This part rides crosswise in an autosampler and carries its vertical needle axis. Datum: the needle's line, at the height of the lower X rod; y points forward.

- X rods, 8 mm, at y = -48, z = 0 and 42, running in bushes 10 mm outside and 15 mm long.
- X screw at y = -48, z = 21; flange nut with a 10.2 mm body and holes 16 mm apart.
- Rubber buffers on the upper rod, faces 212 mm apart, must stop it after 80 mm each way.
- Z guide rods, 8 mm, tapped M4, end at x = ±18, y = -20. Between them stands the Z screw's lower 625 bearing, on a wave spring 1.6 mm high.
- Two 5 mm rods slide at x = ±14, y = 0, in 7 mm bushes 12 mm long.
- The needle's spring, 14 mm across its collar, dips through at the datum line.
- The needle holder descends to z = 0.5.
- The carriage bears three small parts, each on two M3 screws: the flag for the X light barrier on top, at z = 58, with screws at x = 14 and 21, y = -44.5; the needle line's arm on the +x side, with screws at y = -54 and -40, z = 53.75; the vial sensor underneath, with screws at x = ±8, y = 12.5.
- Upward needle load 41 N; 150 mm/s.
- 1,200 a year.

Z must stand square to X, so both sets of seats go into one milled block of 6061: the Z seats from above, then all the X bores in one set-up. Two bolted plates would need aligning on every machine.

In side view it is an L. The upright, 24 mm thick, holds the two rod bores and the nut between them, with 7 mm of metal before and behind each bush. The shelf, 12 mm thick, has its top at z = -2, 2.5 mm under the lowest needle holder. It takes the Z rods in seats 5 mm deep, drawn home by screws from below.

The Z bearing's bore is 16.02 mm, so the bearing can slide on its wave spring. A 16 mm hole clears the needle's spring.

The width is 212 - 160 = 52 mm, so the upright itself meets the buffers. A 41 N load 48 mm in front of the rods puts 41 x 48 / 42 = 47 N on each, fore or aft, and half the load, 20.5 N, upward: together 51 N, or 0.2 MPa in the bushes. The shelf sees under 2 MPa.

CAD program (CadQuery, mm):

```python
"""X carriage. Rides the X rods; its shelf is the foot of the Z axis.
The origin is on the needle's line, 160 below the lower X rod: the brief's z = 0 is z = 160 here."""

import math
import cadquery as cq

PITCH = {2.5: 0.45, 3: 0.5, 4: 0.7}
CLEAR = {2.5: 2.9, 3: 3.4, 4: 4.5}
LEAD_IN = 0.5
BEARING = (5, 16, 5)
SEAT_PLAY, WAVE = 0.02, (12, 15.7, 1.6)  # each screw's far bearing slides in its seat, against a wave spring: bore, outside, fitted height
NUT_BODY = (10.2, 11.5)
NUT_HOLES = 16
SEAT = 5
FLAG_HOLES, FLAG_FOOT, FLAG_GAP = (9, 16), 8.5, 6
X_REACH = 78
BRIDGE_HALF = 114
X_AXIS, X_RODS_Z, X_SCREW_Z, ROD = -48, (160, 202), 181, 8
HEAD_HALF, HEAD_Y, HEAD_STEP, HEAD_Z, SHELF_TOP = 26, (-60, 17), -36, (146, 218), 158
X_FLAG_Y = -53
Z_AXIS = -20
Z_RODS_X = (-18, 18)
STRIPPER_X = (-14, 14)
STRIPPER_ROD = 5
HUB_ROOM = 16
VIAL_SENSOR, VIAL_SENSOR_HOLES = (0, 12.5), 16  # under the carriage
ARM_Z = (210, 217.5)
ARM_SCREWS_Y = (-54, -40)


def pair(at, apart, along):
    """Two spots about at, apart along the sketch's first (0) or second (1) axis."""
    return [(at[0] + s * apart / 2 * (1 - along), at[1] + s * apart / 2 * along) for s in (-1, 1)]


def blind_thread(d, depth):
    """The room of a blind tapped hole: thread, three pitches of drilled hole, and the drill's point."""
    core, deep = (d - PITCH[d]) / 2, depth + 3 * PITCH[d]
    point = deep + core * math.tan(math.radians(20))
    return (
        cq.Workplane("XZ")
        .polyline([(0, 0), (d / 2, 0), (d / 2, -depth), (core, -depth), (core, -deep), (0, -point)])
        .close()
        .revolve(360, (0, 0), (0, 1))
        .val()
    )


X_FLAG_TIP = BRIDGE_HALF - FLAG_GAP - X_REACH
X_FLAG_SCREWS = [(X_FLAG_TIP - s, X_FLAG_Y + FLAG_FOOT) for s in FLAG_HOLES]
X_RODS = [(X_AXIS, z) for z in X_RODS_Z]
Z_RODS = [(x, Z_AXIS) for x in Z_RODS_X]
STRIPPERS = [(x, 0) for x in STRIPPER_X]
VIAL_SENSOR_SCREWS = pair(VIAL_SENSOR, VIAL_SENSOR_HOLES, 0)
ARM_SCREWS = [(y, sum(ARM_Z) / 2) for y in ARM_SCREWS_Y]

side = cq.Workplane("YZ", origin=(HEAD_HALF, 0, 0))
shelf = cq.Workplane("XY", origin=(0, 0, SHELF_TOP))
top = cq.Workplane("XY", origin=(0, 0, HEAD_Z[1]))

nut_thread = blind_thread(3, 7.5)
screw_thread = blind_thread(3, 5.5)

body = (
    cq.Workplane("YZ")
    .polyline([
        (HEAD_Y[0], HEAD_Z[0]), (HEAD_Y[1], HEAD_Z[0]), (HEAD_Y[1], SHELF_TOP),
        (HEAD_STEP, SHELF_TOP), (HEAD_STEP, HEAD_Z[1]), (HEAD_Y[0], HEAD_Z[1]),
    ])
    .close()
    .extrude(HEAD_HALF, both=True)
)

# bores for the X rods and the X nut, with a lead-in at both mouths
body = (
    body.copyWorkplane(side)
    .pushPoints(X_RODS).hole(ROD + 2)
    .pushPoints([(X_AXIS, X_SCREW_Z)]).hole(NUT_BODY[0] + 0.1)
    .faces("<X or >X").edges("%CIRCLE").chamfer(LEAD_IN)
)

# stripper bores, with a lead-in below
body = (
    body.copyWorkplane(shelf)
    .pushPoints(STRIPPERS).hole(STRIPPER_ROD + 2)
    .faces("<Z").edges("%CIRCLE").chamfer(LEAD_IN)
)

# seats for the Z rods and the floating bearing; every mouth in the shelf's top has a lead-in
body = (
    body.copyWorkplane(shelf)
    .pushPoints(Z_RODS).cboreHole(CLEAR[4], ROD, SEAT)
    .pushPoints([(0, Z_AXIS)]).cboreHole(WAVE[0], BEARING[1] + SEAT_PLAY, BEARING[2] + WAVE[2])
    .faces("|Z").faces(">Z[-2]").edges("%CIRCLE").chamfer(LEAD_IN)
)

# plain holes in the shelf
body = (
    body.copyWorkplane(shelf)
    .pushPoints([(0, 0)]).hole(HUB_ROOM)
    .pushPoints(VIAL_SENSOR_SCREWS).hole(3)
)

# tapped holes
body = (
    body.copyWorkplane(side)
    .pushPoints(pair((X_AXIS, X_SCREW_Z), NUT_HOLES, 1))
    .cutEach(lambda loc: nut_thread.moved(loc), True)
    .pushPoints(ARM_SCREWS)
    .cutEach(lambda loc: screw_thread.moved(loc), True)
)
body = (
    body.copyWorkplane(top)
    .pushPoints(X_FLAG_SCREWS)
    .cutEach(lambda loc: screw_thread.moved(loc), True)
)

result = body
```
